In a small shaker, one plate carries the crank's front bearing and the rail of its counterweight. Measured from the crank axis (x across, z up), two pillars with 8 mm spigots 3 mm long and M4 threads reach it from behind at x −20 and +20, z 33. A miniature rail, 12 mm wide and 92 mm long, lies on the front, centred at x 18, z 49, with four M3 screws 25 mm apart; its seating plane is 10 mm ahead of the pillars' shoulders. The bearing is 22 mm outside and 6 mm wide, flush with those shoulders, and carries about 15 N at 400 rpm. An 8.5 mm screw head moves 3 mm each way about x 48, z −3 and reaches 1 mm behind the rail's plane. Sixty are needed yearly, for use in solvent vapour.

The crank's axis must stay square to the rail, so both seats are cut into one piece of 6061-T6 plate, milled in two set-ups. The neighbours fix its thickness at 10 mm, and 15 N hardly loads it.

From the back I bore a 21.98 mm seat, 6 mm deep, with a lead-in. The bearing is pressed in with 0.02 mm of interference and ends flush. A 19 mm hole goes on through, which leaves a 4 mm thick shoulder behind the outer ring and clears the shaft.

The pillar spigots enter 3.5 mm deep pockets, so they locate the plate before the screws are tight. Those screws are countersunk in the front.

The outline is 92 mm wide along the rail and backs its full length. Below the rail it steps in to 24 mm right of the crank. The moving screw head stays at least 16 mm from that edge, so it passes in free air. Four M3 holes for the rail go right through.

The part in FreeCAD (millimetres):

```python
"""Guide plate. The crank's axis runs along y at x = 272, z = 74; the rail's face is y = 14, and the pillars' shoulders meet the back at y = 24."""

import FreeCAD as App
import Part
from FreeCAD import Vector

CLEAR = {3: 3.4, 4: 4.5, 5: 5.5, 6: 6.6}  # ISO 273 clearance holes
SUNK = {3: 6.72, 4: 8.96}  # ISO 10642 heads
CRANK_X = 272
CRANK_Z = 74
GUIDE_PLATE_Y = (14, 24)
PILLARS = [(CRANK_X + x, 107) for x in (-20, 20)]
MAIN_SEAT = 21.98
RAIL_AT = (290, 123)
RAIL_L = 92
RAIL_HOLES = (-37.5, -12.5, 12.5, 37.5)
Y = Vector(0, 1, 0)


def drill(shape, points, way, d, depth):
    for p in points:
        shape = shape.cut(Part.makeCylinder(d / 2, depth, Vector(*p), way))
    return shape


def countersink(shape, points, way, d, depth):
    shape = drill(shape, points, way, CLEAR[d], depth)
    for p in points:
        shape = shape.cut(Part.makeCone(SUNK[d] / 2, CLEAR[d] / 2, (SUNK[d] - CLEAR[d]) / 2, Vector(*p), way))
    return shape


def lead_in(shape, points, way, d, size=0.4):
    for p in points:
        shape = shape.cut(Part.makeCone(d / 2 + size, d / 2, size, Vector(*p), way))
    return shape


def prism(corners, start, end):
    """Extrudes a polygon in x, z along y; a third number rounds that corner."""
    points = [Vector(c[0], start, c[1]) for c in corners]
    shape = Part.Face(Part.makePolygon(points + points[:1])).extrude(Y * (end - start))
    for c in corners:
        if len(c) > 2:
            middle = Vector(c[0], (start + end) / 2, c[1])
            shape = shape.makeFillet(c[2], [e for e in shape.Edges if e.CenterOfMass.distanceToPoint(middle) < 0.01])
    return shape


def at_y(y, points):
    return [(x, y, z) for x, z in points]


front, back = GUIDE_PLATE_Y
thick, crank, (x, z) = back - front, [(CRANK_X, back, CRANK_Z)], RAIL_AT
plate = prism(
    [
        (x - RAIL_L / 2, 54, 4),
        (CRANK_X + 24, 54, 4),
        (CRANK_X + 24, 92, 6),
        (x + RAIL_L / 2, 108),
        (x + RAIL_L / 2, z + 14),
        (x - RAIL_L / 2, z + 14),
    ],
    front,
    back,
)
plate = drill(plate, crank, Y * -1, MAIN_SEAT, 6)
plate = drill(plate, crank, Y * -1, 19, thick)
plate = lead_in(plate, crank, Y * -1, MAIN_SEAT)
plate = drill(plate, at_y(back, PILLARS), Y * -1, 8, 3.5)
plate = countersink(plate, at_y(front, PILLARS), Y, 4, thick)
plate = drill(plate, [(x + u, front, z) for u in RAIL_HOLES], Y, 3, thick)

result = plate.removeSplitter()
Part.show(result)
```
